The vehicle needs a floor in front of and under the seat. Measure from the frame's front face and from the centreline.

It lies on two lengthwise tubes, 32 mm wide, whose outer faces are 704 mm apart, and on cross tubes of the same width centred at 16, 540 and 1,086 mm. A leaning wall begins at 1,115 mm.

A foot well hangs in it, 450 mm wide over its sides, from 34 to 280 mm. It is of 3 mm aluminium sheet and becomes one piece with the floor. A loose cover, 200 x 600 mm, is centred at 405 mm; its screws stand 80 mm fore and aft and 270 mm to each side. Hands reach through beneath it to a battery terminal. The seat frame's M10 bolts pass at 540 and 1,086 mm, 240 mm either side.

Riders put 1,200 N on the well or the cover, in all weathers. We build five a year.

I use one flat sheet of 5052-H32, 3.04 mm thick, which matches the well for welding and stands the weather. Laser cutting makes every opening in one setting.

The sheet is 1,111 x 704 mm: flush with the side tubes and 4 mm short of the wall. The well's opening is 250 x 451 mm and starts right behind the front cross tube, so that tube carries the well's front rim. That leaves about 300 N for each side, on 95 mm of sheet between well and tube. 28.5 N m over a 250 mm width gives 74 MPa, greatest at the tube and away from the weld. An opening exactly as wide as the well over its sides would leave no gap to let it in; at 451 mm it leaves 0.5 mm on each side.

The hand opening is 140 x 440 mm with 25 mm corners, which leaves 30 mm under the cover's long edges. The 53 mm strip between the openings relies on the well's folded rim, so the 1,200 N step on the cover must be tested.

Sixteen 5.5 mm holes at 143 mm pitch take screws into the side tubes.

The part in FreeCAD (millimetres):

```python
"""Deck. x runs to the rear, with the frame's front face at x = -840; y = 0 is the centreline, and z = 0 the underside."""

import FreeCAD as App
import Part
from FreeCAD import Vector

SIDES = (-1, 1)


def corners(x, y):
    return [(i * x, j * y) for i in SIDES for j in SIDES]


TUBE = 32
GA11 = 3.04
PILOT = 3.8
SHEET_HOLE = 5.5
CLEAR = {3: 3.4, 4: 4.5, 5: 5.5, 6: 6.6, 8: 9, 10: 11, 12: 13.5}
FRAME_Y = 352
NOSE_X = -840
POST_Y = FRAME_Y - TUBE / 2
NOSE_POST_X = NOSE_X + TUBE / 2
DECK_CROSS_XS = (NOSE_POST_X, -300, 246)
RAIL_SCREW_XS = [244 - 143 * k for k in range(8)]
HATCH_X = -435
HATCH_OPENING = (140, 440)
HATCH_SCREWS = (80, 270)
HATCH_R = 25
WELL_XS = (NOSE_X + TUBE + 2, -560)
WELL_Y = 222
WELL_GAP = 0.5  # on each side, to let the well in for welding
DECK_END = 271
CAGE_BOLT_Y = 240
WELL_OPENING = (WELL_XS[1] - WELL_XS[0] + 4, 2 * (WELL_Y + GA11 + WELL_GAP))
DECK_SCREWS = [(x, s * POST_Y) for s in SIDES for x in RAIL_SCREW_XS]


def slab(x, length, width, radius=0):
    """A plate of the sheet's thickness, centred on (x, 0), with its corners rounded."""
    box = Part.makeBox(length, width, GA11, Vector(x - length / 2, -width / 2, 0))
    if radius:
        box = box.makeFillet(radius, [e for e in box.Edges if e.BoundBox.ZLength > GA11 / 2])
    return box


def bores(piece, points, diameter):
    """Holes right through the piece, along Z."""
    return piece.cut([Part.makeCylinder(diameter / 2, GA11 + 2, Vector(x, y, -1)) for x, y in points])


part = slab((NOSE_X + DECK_END) / 2, DECK_END - NOSE_X, 2 * FRAME_Y, 3)
part = part.cut(slab(HATCH_X, *HATCH_OPENING, HATCH_R))
part = part.cut(slab(sum(WELL_XS) / 2, *WELL_OPENING))
part = bores(part, DECK_SCREWS, SHEET_HOLE)
part = bores(part, [(HATCH_X + x, y) for x, y in corners(*HATCH_SCREWS)], PILOT)
part = bores(part, [(x, s * CAGE_BOLT_Y) for x in DECK_CROSS_XS[1:] for s in SIDES], CLEAR[10])

result = part
Part.show(result)
```
